In every finger and thumb linkage of a hand exoskeleton one straight member joins three pairs of side plates by 2 mm steel pins, at 0, 36 and 61 mm along its length. It runs in the 6 mm gap between the plates, swings at up to four cycles a second and must stay centred there without grease, since skin is close. Training puts up to 13 N on the pin at 0, square to the member; a stalled thumb motor raises that to 57 N. Fifty are needed a year.

Running dry on steel is the main demand, so the whole bar is acetal and needs no bushes. The eyes are reamed to 2.03 mm for 2 mm pins.

The bar is 7 mm wide and 5 mm thick. A 5 mm boss round each eye brings the thickness there to 5.8 mm. That leaves 0.1 mm a side in the 6 mm gap, so only the small bosses touch the plates and the rest runs clear.

The middle eye is the weakest place. At stall it bends with 57 × 36 = 2,050 N mm; the section beside the pin has a modulus of about 39.5 mm³, which gives 52 MPa. Acetal stands that only briefly. In training it is 12 MPa. Milling suits fifty flat bars a year.

CAD program (CadQuery, mm):

```python
"""Long bar."""

import cadquery as cq

PIN_BORE = 2.03
EDGE = 0.3
SPAN = 25
ARM = 36
BAR_R, BAR_T = 3.5, 5
BOSS_D, BOSS_W = 5, 5.8  # round each eye of a bar; they centre it between its cheeks

LONG_BAR_EYES = [(0, 0), (0, ARM), (0, ARM + SPAN)]

# A plate drawn round its pivots, with chamfered edges
plate = (
    cq.Workplane("XY")
    .pushPoints([(0, (ARM + SPAN) / 2)])
    .slot2D(ARM + SPAN + 2 * BAR_R, 2 * BAR_R, 90)
    .extrude(BAR_T / 2, both=True)
    .faces("|Z")
    .edges()
    .chamfer(EDGE)
)

bosses = (
    cq.Workplane("XY")
    .pushPoints(LONG_BAR_EYES)
    .circle(BOSS_D / 2)
    .extrude(BOSS_W / 2, both=True)
)

result = (
    plate.union(bosses)
    .faces(">Z")
    .workplane(origin=(0, 0, 0))
    .pushPoints(LONG_BAR_EYES)
    .hole(PIN_BORE)
)
```
